Samples of up to 1 kg lie on a loose tray in a plasma cleaner's vacuum chamber, and the tray needs an earthed support that keeps the load's middle over it until the tray has been drawn out by 110 mm. Measured from the chamber's axis and rear wall, the support's top lies 34 mm down, against the underside of an 18 mm thick block that has M5 threads 30 mm to either side and 9 mm forward; the 220 mm long tray stops on the front of this block, and its sides, 110 mm apart inside, end in lips 10 mm below the support's top. About 30 W reach the support through the tray, the samples must stay below 50 °C in a run of 5 minutes from 25 °C, oxygen plasma surrounds it, and 200 machines are built a year.

A plain slab does this work, since it has to store and conduct heat more than it has to be stiff. I cut it from 9.53 mm 6061-T6 plate, 106 x 240 mm, and leave it bare so that it earths the tray.

It weighs 0.65 kg. If no heat flowed away, 5 minutes would warm it by 30 × 300 / (0.65 × 900) = 15 K, to about 40 °C; this is still to be tested. The samples get hotter than the slab, because a loose tray passes heat on poorly in vacuum: the 10 K that are left call for 30 / 10 = 3 W/K between tray and slab, which is not sure, so the test must measure the samples themselves. In longer runs the heat must travel some 119 mm to the block, at a cost of 30 × 0.119 / (167 × 0.00101) = 21 K at the slab's front.

The front edge lies 240.5 mm from the wall. With the tray drawn out by 110 mm, the load's middle is at 238 mm and still supported. There 10 N bend the slab by less than 0.1 mm.

The thickness leaves 0.5 mm over the tray's lips. Two 5.5 mm holes take the screws, and the rear edge stays 0.5 mm off the wall.

The part in build123d (millimetres):

```python
"""Shelf. Its underside is z = 0, the chamber's axis lies over x = 0, and the rear wall is at y = 255."""

from build123d import *

def either_side(half, at=(0, 0)):
    return [(at[0] - half, at[1]), (at[0] + half, at[1])]


CLEAR = {3: 3.4, 4: 4.5, 5: 5.5, 6: 6.6, 8: 8.5}  # clearance holes
LENGTH = 270
SEAL_Y = -15  # the face on which the door shuts
END_Y = SEAL_Y + LENGTH
CASSETTE_W, CASSETTE_R, CASSETTE_END = 106, 4, END_Y - 0.5  # only the block touches the rear wall
SHELF_L = 240
SHELF_T = 9.53
HEEL_T = 18
JOINT_SCREWS = either_side(30, (0, END_Y - HEEL_T / 2))


def cut_circles(d, at):
    with Locations(*at):
        Circle(d / 2, mode=Mode.SUBTRACT)


long = SHELF_L
t = SHELF_T

with BuildPart() as plate:
    with BuildSketch():
        with Locations((0, CASSETTE_END - long / 2)):
            RectangleRounded(CASSETTE_W, long, CASSETTE_R)
        cut_circles(CLEAR[5], JOINT_SCREWS)
    extrude(amount=t)

result = plate.part
```
